Please design the pin on which a lamp's arm swivels and lifts out of its base. The datum is the shoulder that rests on a washer on top of the post.

- **Below:** the post's bore is 12.8 mm. An M5 lock screw comes in from the rear, 34.5 mm down, to brake the pin and, when eased, still keep it from lifting out. From 26.5 mm down, a ridge at the front of the bore has two faces, 2.55 mm from the axis and turned 30 degrees to either side. They must stop the swivel at 30 degrees each way.
- **Above:** two plates, 16 mm apart, are held by 4 mm rivets 7 and 19 mm up. The lower side of a tube crosses 24 mm up.

The pin must also fit bench sockets for 12.7 mm pins, 45 mm deep. The arm loads it with up to 12 N m. Indoor use; 20,000 a year.

One piece has to be axle, stop and bracket root. I head it from C10C steel wire, then turn the groove, mill the flat, drill the rivet holes and zinc plate it.

The stem is 12.7 mm across and 43 mm long, so it fits the sockets. At the shoulder, 12,000 N mm / 201 mm³ gives 60 MPa. The head is 16 mm thick to fill the gap between the plates, and 23.5 mm high to stay under the tube. The rivets are 12 mm apart, so each carries about 1,000 N.

A groove 6.3 mm wide and 10.2 mm across takes the lock screw with room on both sides. The flat lies 2.5 mm from the axis and covers the last 17.5 mm, starting just above the ridge. It lands on either face of the ridge after 30 degrees. It runs out in a 45 degree ramp, and the tip has a 1.5 mm chamfer, so nothing catches as the arm is dropped in.

The part in CadQuery (millimetres):

```python
"""Swivel pin. Its flat runs out in a ramp, so that no step catches on the post."""

import cadquery as cq

POST_TOP = 77.5
LOCK_Z = 44.5
PIN_D, PIN_L, PIN_HEAD, LEAD_IN = 12.7, 43, (15, 23.5), 1.5  # 12.7 mm, as lamp clamps take it
PIN_Z, GROOVE_D, GROOVE_W, FLAT_X, FLAT_L = POST_TOP + 1.5, 10.2, 6.3, 2.5, 17.5
RIVET_Z, RIVET_HOLE = (7, 19), 4.2  # above the pin's shoulder
PLATE_GAP = 16


def turn(corners):
    """Revolves corners (r, z) about Z."""
    return cq.Workplane("XZ").polyline(corners).close().revolve(360, (0, 0), (0, 1))


def swivel_blank():
    head = cq.Workplane("XY").rect(PIN_HEAD[0], PLATE_GAP).extrude(PIN_HEAD[1]).edges("|Z").fillet(2)
    groove = LOCK_Z - PIN_Z
    shank = turn([(0, 0), (PIN_D / 2, 0), (PIN_D / 2, groove + GROOVE_W / 2), (GROOVE_D / 2, groove + GROOVE_W / 2), (GROOVE_D / 2, groove - GROOVE_W / 2),
                  (PIN_D / 2, groove - GROOVE_W / 2), (PIN_D / 2, LEAD_IN - PIN_L), (PIN_D / 2 - LEAD_IN, -PIN_L), (0, -PIN_L)])
    return head.union(shank)


flat = (
    cq.Workplane("XZ")
    .polyline([(FLAT_X, -PIN_L), (FLAT_X + 5, -PIN_L), (FLAT_X + 5, FLAT_L + 5 - PIN_L), (FLAT_X, FLAT_L - PIN_L)])
    .close()
    .extrude(PLATE_GAP, both=True)
)
rivets = (
    cq.Workplane("XZ")
    .pushPoints([(0, z) for z in RIVET_Z])
    .circle(RIVET_HOLE / 2)
    .extrude(PLATE_GAP, both=True)
)
pin = swivel_blank().cut(flat).cut(rivets)

result = pin
```
